Close the open end of a greased bearing hub on a robot's elbow. Take the hub's end face as zero, positive outward.

The hub is cast aluminium, 134.6 mm across its end face and bored 99.94 mm, with six M5 threads 14 mm deep on a 116 mm circle, the first at 30°. Inside, the bearing's inner ring ends at -10.25 mm. A lock nut of 75 mm diameter stands on it and reaches 0.75 mm past the face, and the end of the shaft reaches 2.75 mm. Nut and shaft turn against the hub, so nothing may touch them.

The grease is under 0.2 bar at most. Outside there are oil mist and mill scale. The closure comes off whenever the nut has to be reset, and must go back on centre. One per robot, 200 a year.

0.2 bar on a circle of 100 mm pushes with about 160 N, so strength hardly matters. What counts is room for the nut and a closed joint.

I turn a C45 blank into a dish. Its spigot is 99.90 mm across and 8 mm long. It centres the cap in the bore and stops 2.25 mm short of the bearing's inner ring. The inside is 85 mm wide, which leaves 5 mm round the nut, and 6 mm deep beyond the hub's face, which leaves 3.25 mm over the end of the shaft. The end wall is 6 mm thick.

The flange is 132 mm across and 12 mm thick, and bears flat on the hub all round. Bare metal doesn't keep oil from creeping through, neither out of the grease nor in from the mist. So I close the joint with a 1 mm bead of non-setting, oil-proof sealing compound. It goes on the flange inside the ring of screw holes, where 5.3 mm of flat lies between spigot and holes. Each time the cap has been off, both faces are wiped clean and the flange gets a new bead. Six countersunk holes for M5 screws keep the outside smooth, so scale doesn't gather round screw heads. They are drilled in a jig.

The model, in CadQuery:

```python
"""Triangle cap."""

import cadquery as cq

CLEARANCE = {3: 3.4, 4: 4.5, 5: 5.5, 6: 6.6, 8: 9, 10: 11, 12: 13.5, 16: 17.5, 20: 22}
LEAD_IN = 0.5
SLIP = 0.04  # play of a pilot, off the shaft
ALLOY_FIT = 0.06

HUB_BORE = 100 - ALLOY_FIT  # 30211
HUB_R, GLAND_T = 67, 8

# The flange is fitted on a bead of sealing compound, inside the ring of screw holes
CAP_D, TRIANGLE_CAP_T = 2 * HUB_R - 2, 12
screw = 5

flange = (
    cq.Workplane("XY")
    .circle(CAP_D / 2)
    .extrude(TRIANGLE_CAP_T)
    .edges("%CIRCLE")
    .chamfer(LEAD_IN)
)
pilot = cq.Workplane("XY").circle((HUB_BORE - SLIP) / 2).extrude(-GLAND_T)

result = (
    flange.union(pilot)
    .faces("<Z")
    .workplane()
    .hole(85, GLAND_T + 6)
    .faces("<Z")
    .edges()
    .chamfer(LEAD_IN)
    .faces(">Z")
    .workplane()
    .polarArray(116 / 2, 30, 360, 6)
    .cskHole(CLEARANCE[screw], 2 * 1.12 * screw, 90)
)
```
